This part closes the detergent tank of a floor sweeper and carries its filler and dosing valve; 20,000 a year. With x across, y rearward and z up from the floor, it meets a PP tub at z 96.5 mm, 138 mm wide from y −21.5 to 59.8, and must clear a handle mount 51 mm wide that fills the middle from y 33 rearward. A push-on cap fits a 23 mm neck at x 46.5, y 28, up to z 129, and at x −46.5, y 28 stands a turning needle, 6.3 mm across with an O-ring at z 114.5 and 8 mm across from z 120, whose helical groove rides on a fixed 1.6 mm pin at z 124.5 and lifts it 2.25 mm in 270 degrees, under a 23 mm knob that needs an end stop and a scale.

A watertight seam to the tub comes first. The wall is 2.5 mm, but at its foot it thins to a 1.2 mm skirt that laps over the tub's tongue. Natural PP lets a laser through that skirt to weld the lap. The tub's PP must hold an additive that absorbs the beam, or the lap won't melt. PP also stands detergent.

A bay in the rear, 52 mm wide from y 31.5, clears the handle mount. The filler neck has a small bead on which the cap snaps.

The valve's gland is 12.5 mm across. Its bore is 6.5 mm for the O-ring and opens to 8.3 mm for the grooved part of the needle. A boss on its side holds the follower pin and also serves as the knob's stop, 50 degrees wide, so one feature does both. A raised wedge from minus to plus shows which way the dose grows. It spans 72 degrees and the knob turns 270, so it doesn't tell how far the valve stands open, and the scale that the brief needs is missing. The knob must carry one, marked over its 270 degrees from shut to open, and this part must gain a raised mark between knob and wedge to read it by. Injection moulding forms all of this, with a side pin for the follower's hole.

The part in build123d (millimetres):

```python
"""Tank top."""

import functools
import math
from build123d import *

SUB = Mode.SUBTRACT
RIB_DRAFT = 0.6
WALL_DRAFT = 1.0
TOWER_R = 2.5
TANK_WALL, TANK_TOP_WALL, TANK_SEAM_Z, TANK_R = 2, 2.5, 96.5, 1.5
TANK_FOOT = (TANK_SEAM_Z, 61, -14, -21.5, 68.3, 69, 49.3, 59.8)
TANK_HEAD = (126, 50.5, -4.3, -8.8, 59.5, 62.5, 45.2, 54.5)
CROWN_AT, CROWN_SLOPE, CROWN_R = (-15, 111.8), 11, 330
NOTCH_X, NOTCH_Y = 26, 31.5
SKIRT_T = 1.2
TONGUE_H = 2
FITTING_X, FITTING_Y = 46.5, 28  # the filler is on the right, the dosing knob on the left
FILLER_D, FILLER_SEAT_D, FILLER_SEAT_Z, FILLER_Z = 23, 28, 117, 129
FILLER_BEAD, FILLER_BEAD_Z = 0.2, 126.5
DIAL_D, DIAL_Z, DIAL_LEAN = 23.5, 121, 16
DIAL_WEDGE_R, DIAL_WEDGE, DIAL_SIGN_R, DIAL_SIGN, MARK_SIZE, MARK_H = (15, 15.8, 18), 36, 17.5, 53, (4, 1), 0.5  # angles to each side of the rear
CAM_D = 8
CAM_PLAY = 0.3
FOLLOWER_D = 1.6
FOLLOWER_HEAD = (2.8, 1)
FOLLOWER_SEAT_R = 7.7
FOLLOWER_Z = 124.5
STOP_R = (6.55, 8.1)
STOP_Z = 127.6
STOP_ANGLE = 50
GLAND_D, GLAND_Z, GLAND_BORE, GLAND_STEP = 12.5, (111, 128), 6.5, 119


def lathe(profile, plane=Plane.XY, mode=Mode.ADD):
    """Revolves a profile of (radius, height) about the plane's normal."""
    with BuildSketch(Plane(plane.origin, plane.x_dir, -plane.y_dir)) as section:
        Polygon(*profile, align=None)
    revolve(section.sketch, Axis(plane.origin, plane.z_dir), mode=mode)


def rod(d, start, end, plane=Plane.XY, mode=Mode.ADD, draft=0.0):
    """A round feature along the plane's normal, d across at its start, which narrows by the draft toward its end."""
    lathe([(0, start), (d / 2, start), (d / 2 - abs(end - start) * math.tan(math.radians(draft)), end), (0, end)], plane, mode)


def upright(x, y):
    return Plane((x, y, 0), (1, 0, 0), (0, 0, 1))


def across(y, z):
    return Plane((0, y, z), (0, 1, 0), (1, 0, 0))


def behind(radius, angle):
    """(x, y) of a point at that radius, so many degrees from the rear (+Y) toward +X."""
    return radius * math.sin(math.radians(angle)), radius * math.cos(math.radians(angle))


def tower_outline(row, d=0.0, z=None, radius=TOWER_R):
    """Four bowed sides with rounded corners, d inside the row."""
    level, fx, fy, front, side, rx, ry, rear = row
    fx, fy, front, side, rx, ry, rear = fx - d, fy + d, front + d, side - d, rx - d, ry - d, rear - d
    with BuildSketch(Plane.XY.offset(level if z is None else z)) as sketch:
        with BuildLine():
            ThreePointArc((-fx, fy), (0, front), (fx, fy))
            ThreePointArc((fx, fy), (side, (fy + ry) / 2), (rx, ry))
            ThreePointArc((rx, ry), (0, rear), (-rx, ry))
            ThreePointArc((-rx, ry), (-side, (fy + ry) / 2), (-fx, fy))
        make_face()
        fillet(sketch.vertices(), radius)
    return sketch.sketch


def tank_notch(wall, z0, z1):
    """The bay in the tank's rear where the handle mount stands, widening from z0 toward z1."""
    with BuildPart() as notch:
        with BuildSketch(Plane.XY.offset(z0)):
            with Locations((0, NOTCH_Y - wall)):
                RectangleRounded(2 * (NOTCH_X + wall), 60, TANK_R + wall, align=(Align.CENTER, Align.MIN))
        extrude(amount=z1 - z0, taper=-WALL_DRAFT)
    return notch.part


def under_crown(drop):
    """All that lies under the tank's crowned top, or drop below it."""
    plane = Plane((0, *CROWN_AT), (1, 0, 0), (0, -math.cos(math.radians(CROWN_SLOPE)), -math.sin(math.radians(CROWN_SLOPE))))
    r, half = CROWN_R - drop, 80
    edge = math.sqrt(r**2 - half**2) - CROWN_R
    with BuildPart() as crown:
        with BuildSketch(plane):
            with BuildLine():
                ThreePointArc((-half, edge), (0, -drop), (half, edge))
                Polyline((half, edge), (half, -60), (-half, -60), (-half, edge))
            make_face()
        extrude(amount=100, both=True)
    return crown.part


@functools.cache
def tank_top_body(wall):
    filler, dial = upright(FITTING_X, FITTING_Y), upright(-FITTING_X, FITTING_Y)
    with BuildPart() as body:
        loft([tower_outline(TANK_FOOT, 1.05 * wall, radius=TANK_R), tower_outline(TANK_HEAD, 1.05 * wall, radius=TANK_R)], ruled=True)
        add(under_crown(wall), mode=Mode.INTERSECT)
        if not wall:
            fillet(body.faces().sort_by(Axis.Z)[-1].edges(), 1)
        add(tank_notch(wall, TANK_SEAM_Z - 1, TANK_HEAD[0]), mode=SUB)
        rod(FILLER_SEAT_D + 2 * wall, FILLER_SEAT_Z - wall, FILLER_Z, filler, SUB, -3)
        rod(FILLER_SEAT_D - 0.6 - 2 * wall, FILLER_SEAT_Z - wall, FILLER_SEAT_Z - 7, filler, draft=-3)
        rod(DIAL_D - 1.6 * wall, DIAL_Z - wall, DIAL_Z - 12, dial, draft=-DIAL_LEAN)
    return body.part


FOLLOWER_HOLE = across(FITTING_Y, FOLLOWER_Z)


def follower_hole(reach):
    pin, head, seat = FOLLOWER_D / 2, FOLLOWER_HEAD[0] / 2 + 0.2, -FITTING_X - FOLLOWER_SEAT_R
    return [(0, seat - reach), (head, seat - reach), (head, seat), (pin, seat), (pin, -FITTING_X - CAM_D / 2 + 0.1), (0, -FITTING_X - CAM_D / 2 + 0.1)]


def stop_sector(inner, outer, middle, angle, plane):
    """The plan of a stop that takes so many degrees about middle."""
    wedge = [Vector(2 * outer, 0).rotate(Axis.Z, middle + k * angle / 2) for k in (-1, 0, 1)]
    with BuildSketch(plane) as sketch:
        Circle(outer)
        Circle(inner, mode=SUB)
        Polygon(Vector(0, 0), *wedge, align=None, mode=Mode.INTERSECT)
    return sketch.sketch


def tank_top_shell():
    """The top before the follower pin's hole."""
    filler, dial = upright(FITTING_X, FITTING_Y), upright(-FITTING_X, FITTING_Y)
    with BuildPart() as top:
        add(tank_top_body(0))
        add(tank_top_body(TANK_TOP_WALL), mode=SUB)
        add(tank_top_body(SKIRT_T).split(Plane.XY.offset(TANK_SEAM_Z + TONGUE_H + 0.3), Keep.BOTTOM), mode=SUB)
        rod(FILLER_D, FILLER_SEAT_Z - 1, FILLER_Z, filler, draft=RIB_DRAFT)
        lathe([(0, FILLER_BEAD_Z - 1), (FILLER_D / 2 - 0.2, FILLER_BEAD_Z - 1), (FILLER_D / 2 - 0.1 + FILLER_BEAD, FILLER_BEAD_Z), (FILLER_D / 2 - 0.2, FILLER_BEAD_Z + 1), (0, FILLER_BEAD_Z + 1)], filler)
        rod(FILLER_D - 2 * TANK_WALL + 0.4, FILLER_SEAT_Z - 4, FILLER_Z, filler, SUB, RIB_DRAFT)
        # Gland of the needle, with the boss that holds the follower pin and stops the knob when the valve is wide open
        rod(GLAND_D, DIAL_Z - 1, GLAND_Z[1], dial, draft=WALL_DRAFT)
        rod(GLAND_D - 1, DIAL_Z - 1, GLAND_Z[0], dial, draft=WALL_DRAFT)
        extrude(stop_sector(GLAND_D / 2 - 1, STOP_R[1], 180, STOP_ANGLE, dial.offset(DIAL_Z - 1)), STOP_Z - DIAL_Z + 1, taper=RIB_DRAFT)
        seal, cam = GLAND_BORE / 2, (CAM_D + CAM_PLAY) / 2
        lathe([(0, GLAND_Z[0]), (seal, GLAND_Z[0]), (seal, GLAND_STEP - 1), (cam, GLAND_STEP), (cam + 0.1, GLAND_Z[1]), (0, GLAND_Z[1])], dial, SUB)
        # The raised marks that show which way the dose grows: a wedge that widens from minus to plus
        inner, thin, wide = DIAL_WEDGE_R
        with BuildSketch(dial.offset(FILLER_SEAT_Z - 4)) as marks:
            with BuildLine():
                low = ThreePointArc(*[behind(inner, k * DIAL_WEDGE) for k in (1, 0, -1)])
                high = ThreePointArc(behind(thin, DIAL_WEDGE), (0, (thin + wide) / 2), behind(wide, -DIAL_WEDGE))
                for end in (0, 1):
                    Line(low @ end, high @ end)
            make_face()
            for angle, turn in ((DIAL_SIGN, 0), (DIAL_SIGN, 90), (-DIAL_SIGN, 90)):
                with PolarLocations(DIAL_SIGN_R, 1, 90 + angle):
                    Rectangle(*MARK_SIZE, rotation=turn)
        add(extrude(marks.sketch, 12, mode=Mode.PRIVATE).cut(under_crown(1)) & under_crown(-MARK_H))
    return top.part


with BuildPart() as top:
    add(tank_top_shell())
    lathe(follower_hole(2), FOLLOWER_HOLE, SUB)

result = top.part
```
